We need a shelf for the vacuum blower of a lifting arm carried on a pallet truck. Blower and fittings weigh 19 kg, and the truck jolts them at up to 3 g.

Coordinates: x rearward from the pallet's edge, y from the truck's middle, z from the floor.
- Two 30 mm square steel posts end at z = 878, centred on x = 347, y = -235 and 135.
- The blower stands on four Ø30 rubber mounts at x = 366 and 602, y = -110 and 30. Each has an M8 stud 20 long pointing down. The centre of mass is at x = 484.
- The truck's top is at z = 855, with frame straps up to 870 at its sides.
- A cabinet wall stands at x = 325. The tiller sweeps behind x = 640.

Hands reach the edges when the blower is serviced. Indoors; 25 a year.

The blower hangs behind both posts, so the shelf is a cantilever with only 8 mm of air over the truck's straps. That leaves little room for ribs below. I use a flat S355 plate, 8 mm thick, laser-cut and welded to the posts.

At 3 g the blower's load is 560 N, 122 mm behind the posts' rear faces: 68 N m. The plate's own 10 kg adds 295 N at 114 mm: 34 N m, so 102 N m in all. If only 60 mm of plate works at each post, the section modulus is 120 x 8² / 6 = 1280 mm³ and the stress 80 MPa, well under the steel's yield of 355 MPa.

The mounts screw straight into four M8 threads through the plate. Eight millimetres is one diameter of thread, and the stud ends stay 11 mm above the truck's top.

The front edge is flush with the posts at x = 332, clear of the cabinet. The rear edge at x = 620 carries the whole Ø30 mount. In y the plate runs from -395 to 160. Corners have a 5 mm radius, and the cut edges are broken by 0.3 mm for the hands.

CAD program (OpenSCAD, mm):

```openscad
// Blower shelf. x and y are the brief's; z = 0 is the shelf's underside, 878 above the floor.

$fn = 96;

eps = 0.01;
edge_break = 0.3;  // on the cut edges, which hands meet
shelf_x = [332, 620];
shelf_y = [-395, 160];
shelf_t = 8;
shelf_r = 5;
blower_at = [484, -245];  // the middle of its cover's face
blower_stance = 118;
blower_feet = [for (a = [-1, 1], y = [-110, 30]) [blower_at[0] + a * blower_stance, y]];
foot_d = 8;

// A plate between two pairs of limits, with rounded corners and both rims chamfered.
module plate(u, v, t, radius, edge) {
    hull()
        for (x = [u[0] + radius, u[1] - radius], y = [v[0] + radius, v[1] - radius])
            translate([x, y, 0]) {
                cylinder(r = radius - edge, h = t);
                translate([0, 0, edge])
                    cylinder(r = radius, h = t - 2 * edge);
            }
}

// Holes through a plate of this thickness.
module holes(points, d, t) {
    for (p = points)
        translate([p[0], p[1], -eps])
            cylinder(d = d, h = t + 2 * eps);
}

difference() {
    plate(shelf_x, shelf_y, shelf_t, shelf_r, edge_break);
    holes(blower_feet, foot_d, shelf_t);
}
```
